Both sides of a robot's lower arm have a round opening at the shoulder, one over the drive's screws and one over a bearing carrier. One cover design should close either, keeping out dust and fingers, and come off for service.

Measured from the shoulder axis, on the arm's outer machined face:
- Drive side: an opening 218 mm across in a flat face 302 mm across. Screw heads inside end 1 mm below the face.
- Bearing side: a flush carrier 292 mm across in a 296 mm opening, which the cover must bridge. Its screw heads, on a 272 mm circle, end 0.5 mm below the face.
- Both have six M5 threads, 9 mm deep, on a 280 mm circle, the first 30° from the arm's cross line.
- A moving conduit passes 13 mm above the face.
- No load but knocks. 600 a year.

The two openings share a screw circle, so one disc can serve both if it covers the larger gap. At 300 mm across, it overlaps the 296 mm opening by nearly 2 mm all round and stays inside the 302 mm face.

It is sand-cast in A356, which forms the outer relief and the inner recess in one step. Only the seat is faced and the holes drilled. The disc is 6 mm thick at the rim.

Inside, a recess 1.5 mm deep and about 255 mm across leaves 4.5 mm of metal. It gives the drive's screw heads 2.5 mm of clearance instead of 1, and limits the faced seat to a ring about 22 mm wide.

The M5 screws are countersunk, so nothing stands up under the conduit. Three shallow raised fields on the outside bring the height to 8.5 mm, 4.5 mm short of the conduit.

The model, in build123d:

```python
"""Shoulder cover."""

import math
from functools import cache
from typing import NamedTuple
from build123d import *

LOWER_ARM = 1150
STOCK = 3
PITCH = {3: 0.5, 4: 0.7, 5: 0.8, 6: 1, 8: 1.25, 10: 1.5, 12: 1.75, 16: 2, 17: 1, 18: 1.5, 23: 1, 30: 1.5, 36: 1.5, 40: 1.5}
CLEARANCE = {3: 3.4, 4: 4.5, 5: 5.5, 6: 6.6, 8: 9, 10: 11, 12: 13.5, 16: 17.5, 20: 22}
FITTING_THREAD = 36
FITTING_DEEP = 12
X, Y, Z = Vector(1, 0, 0), Vector(0, 1, 0), Vector(0, 0, 1)


def facing(way, x=0, y=0, z=0):
    """The plane through a point that looks along way."""
    return Plane((x, y, z), x_dir=Y if abs(way.X) > 0.99 else (X - way * way.X).normalized(), z_dir=way)


def polar(radius, angle):
    return radius * math.cos(math.radians(angle)), radius * math.sin(math.radians(angle))


def bolt_circle(on, count, across, start=None):
    start = 180 / count if start is None else start
    return [on.from_local_coords(polar(across / 2, start + k * 360 / count)) for k in range(count)]


def rounded_corners(points):
    """For each corner (u, v) or (u, v, radius): where its rounding starts, its middle, and where it ends."""
    out = []
    for before, here, after in zip(points[-1:] + points[:-1], points, points[1:] + points[:1]):
        corner, radius = Vector(*here[:2]), here[2] if len(here) > 2 else 0
        a, b = (Vector(*before[:2]) - corner).normalized(), (Vector(*after[:2]) - corner).normalized()
        half = math.radians(a.get_angle(b)) / 2
        leg = radius / math.tan(half)
        out.append((corner + a * leg, corner + (a + b).normalized() * (radius / math.sin(half) - radius) if radius else None, corner + b * leg))
    return out


def outline(points, on=Plane.XY):
    """A sketch of straight sides and rounded corners."""
    corners, edges = rounded_corners(list(points)), []
    for (start, middle, end), following in zip(corners, corners[1:] + corners[:1]):
        if middle is not None:
            edges.append(Edge.make_three_point_arc(start, middle, end))
        if (following[0] - end).length > 1e-6:
            edges.append(Edge.make_line(end, following[0]))
    return on * Face(Wire(edges))


def oblong(u0, u1, v0, v1, radius=0):
    return [(u0, v0, radius), (u1, v0, radius), (u1, v1, radius), (u0, v1, radius)]


def spin(points, on=Plane.XY, mode=Mode.ADD):
    """Revolves a section (radius, height) about a plane's normal."""
    return revolve(outline(points, Plane(on.origin, on.x_dir, -on.y_dir)), Axis(on.origin, on.z_dir), mode=mode)


def disc(on, across, low, high, bore=0, mode=Mode.ADD):
    return spin(oblong(bore / 2, across / 2, low, high), on, mode)


def boss(on, across, height, draft=5, mode=Mode.ADD):
    return spin([(0, 0), (across / 2, 0), (across / 2 - height * math.tan(math.radians(draft)), height), (0, height)], on, mode)


class Holes(NamedTuple):
    """Like holes, drilled into a face that looks along way."""
    way: Vector
    spots: list
    d: float
    depth: float
    kind: str = "drilled"  # or tapped, reamed
    through: bool = True
    counterbore: tuple = ()  # across, deep
    countersink: float = 0
    above: float = 0  # metal that may stand over the spots
    onward: float = None  # drilled on so far past the thread or the reamer
    fine: float = 0  # the pitch of a fine thread

    @property
    def pitch(self):
        return self.fine or PITCH[self.d] if self.kind == "tapped" else 0

    @property
    def core(self):
        return {"tapped": round((self.d - self.pitch) * 10 + 0.1) / 10, "reamed": self.d - 0.2}.get(self.kind, self.d)

    @property
    def drilled(self):
        usual = 0 if self.through else {"tapped": 3 * self.pitch, "reamed": 1.5}.get(self.kind, 0)
        return self.depth + (usual if self.onward is None else self.onward)

    def section(self):
        mouth = [(self.d / 2, self.above)]
        if self.counterbore:
            mouth = [(self.counterbore[0] / 2, self.above), (self.counterbore[0] / 2, -self.counterbore[1]), (self.d / 2, -self.counterbore[1])]
        if self.countersink:
            mouth = [(self.countersink / 2, 0), (self.d / 2, (self.d - self.countersink) / 2)]
        if self.through:
            return [(0, self.above), *mouth, (self.d / 2, -self.depth), (0, -self.depth)]
        step = [(self.core / 2, -self.depth), (self.core / 2, -self.drilled)] if self.drilled > self.depth else []
        return [(0, self.above), *mouth, (self.d / 2, -self.depth), *step, (0, -self.drilled - self.core / 2 * math.tan(math.radians(20)))]

    def seats(self):
        """Where the screws' heads bear."""
        return [facing(self.way, *(spot - self.way * (self.counterbore[1] if self.counterbore else 0))).location for spot in self.spots]

    def from_behind(self):
        return self._replace(way=-self.way, spots=[spot - self.way * self.depth for spot in self.spots])

    def threads(self):
        return [{"male": False, "d": self.d, "pitch": self.pitch, "from": list(spot), "to": list(spot - self.way * self.depth)} for spot in self.spots]


class Bolts(NamedTuple):
    """A bolt circle that two pieces share."""
    count: int
    across: float
    size: int
    start: float = None

    def tapped(self, on, depth, **more):
        return tapped(on.z_dir, bolt_circle(on, self.count, self.across, self.start), self.size, depth, **more)

    def clear(self, on, depth, **more):
        return clear(on.z_dir, bolt_circle(on, self.count, self.across, self.start), self.size, depth, **more)


def tapped(way, spots, size, depth, through=False, **more):
    return Holes(way, [Vector(s) for s in spots], size, depth, "tapped", through, **more)


def clear(way, spots, size, depth, **more):
    return Holes(way, [Vector(s) for s in spots], CLEARANCE[size], depth, **more)


def drill(*groups):
    for holes in groups:
        tool = Solid.revolve(outline(holes.section(), Plane.XZ), 360, Axis.Z)
        add([facing(holes.way, *spot).location * tool for spot in holes.spots], mode=Mode.SUBTRACT)


COVERS = {0: (300, Bolts(6, 280, 5)), LOWER_ARM: (244, Bolts(6, 224, 5))}
COVER_THICK, COVER_RELIEF, COVER_LAND, COVER_RECESS = 6, 2.5, 20, 1.5
INLET_BOSS, INLET_RELIEF, INLET_UNDER = 66, 44, 3
INLET_TAP = tapped(Z, [(0, 0, INLET_UNDER + FITTING_DEEP)], FITTING_THREAD, FITTING_DEEP, True)


def cover_holes(along):
    return COVERS[along][1].clear(facing(Z, z=COVER_THICK), COVER_THICK, countersink=11.4)


@cache
def round_cover_skin(along, inlet=False):
    r = COVERS[along][0] / 2
    with BuildPart() as skin:
        spin([(0, -STOCK), (r - 0.2, -STOCK), (r, COVER_RECESS), (r - 0.2, COVER_THICK, 1.5), (0, COVER_THICK)])
        if along:
            boss(facing(Z, z=COVER_THICK - 1), 2 * r - 42, COVER_RELIEF + 1, 40)
        if inlet:
            boss(facing(Z, z=COVER_THICK), INLET_BOSS, INLET_TAP.spots[0].Z + STOCK - COVER_THICK, 20)
        for k in range(0 if along else 3):
            lens = []
            for by, z in ((0, COVER_THICK - 1), (2, COVER_THICK + COVER_RELIEF)):
                tips = [Vector(104, s * (76 - 2 * by), z) for s in (-1, 1)]
                lens.append(Face(Wire([Edge.make_three_point_arc(tips[0], (131 - by, 0, z), tips[1]), Edge.make_three_point_arc(tips[1], (58 + by, 0, z), tips[0])])))
            loft([Rot(0, 0, 120 * k + 120) * face for face in lens], ruled=True)
    return skin.part


@cache
def round_cover_room(along):
    with BuildPart() as room:
        boss(facing(Z, z=-STOCK - 1), COVERS[along][0] - 2 * COVER_LAND, STOCK + 1 + COVER_RECESS, 30)
    return room.part


along = 0
inlet = False

with BuildPart() as cover:
    add(round_cover_skin(along, inlet))
    add(round_cover_room(along), mode=Mode.SUBTRACT)
    disc(facing(-Z), COVERS[along][0] + 4, 0, 2 * STOCK, mode=Mode.SUBTRACT)
    drill(cover_holes(along))
    if inlet:
        disc(facing(Z, *INLET_TAP.spots[0]), INLET_BOSS, 0, 2 * STOCK, mode=Mode.SUBTRACT)
        disc(Plane.XY, INLET_RELIEF, 0, INLET_UNDER, mode=Mode.SUBTRACT)
        drill(INLET_TAP)

result = cover.part
```
